On the flat steel face of an outdoor box, this piece is the background against which a lineman on the ground reads whether a breaker is open or closed. A pointer 70 mm long turns 5 mm in front of the face, from 24° left of straight down, when the breaker is open, to 16° right, when it is closed; from its axis, a rubber seal reaches out 8.2 mm, a second sign begins 90 mm to the right and a third 11 mm above, and the face extends 188 mm left and 218 mm down. We need 600 a year, one per breaker, to last in sun and rain.

To be read from the ground, the field should be large. I make it 155 × 96 mm and centre it nearly under the axis. It then begins 18 mm below the axis, clear of the seal, and ends about 11 mm before the sign on the right.

The pointer's tip stays over the plate at both ends of its swing, and over 40 mm remains below it for markings. A plain field doesn't tell open from closed, so I have two signs 35 mm high printed there: an O on the left, for open, and an I on the right, for closed. Each lies in the pointer's line at that end of the swing and begins at least 7 mm beyond the tip, so the pointer aims at it and doesn't cover it. They are screen-printed on the green paint in black two-part polyurethane ink, which stands sun and rain.

The plate only carries colour and the two signs, so 0.5 mm of painted 5052 aluminium is enough, and it doesn't rust at a scratch. It is cut by laser, with 2 mm corner radii. Four 3.1 mm holes, 5 mm in from the edges, take 3 mm rivets, whose heads stay under the pointer.

The model, in FreeCAD:

```python
"""Position plate. The origin is the middle of its back, 2 mm right of the pointer's axis and 66 mm below it; y points up."""

import FreeCAD as App
import Part
from FreeCAD import Vector

RIVET_HOLE = 3.1
LABEL_T = 0.5
RIVET_IN = 5
POSITION_PLATE = (155, 96)
# Printed in black on the front, in 6 mm lines: an O 35 across, its middle at (-42, -25), and an I 35 high, its middle at (24, -25)


def corners(wide, high):
    return [(a * wide / 2, b * high / 2) for b in (-1, 1) for a in (-1, 1)]


def rivet_holes(size):
    return corners(size[0] - 2 * RIVET_IN, size[1] - 2 * RIVET_IN)


size = POSITION_PLATE

plate = Part.makeBox(size[0], size[1], LABEL_T, Vector(-size[0] / 2, -size[1] / 2, 0))
upright = [e for e in plate.Edges if abs(e.BoundBox.ZLength - LABEL_T) < 0.01]
plate = plate.makeFillet(2, upright)

holes = [Part.makeCylinder(RIVET_HOLE / 2, LABEL_T + 2, Vector(x, y, -1)) for x, y in rivet_holes(size)]
result = plate.cut(holes)
Part.show(result)
```
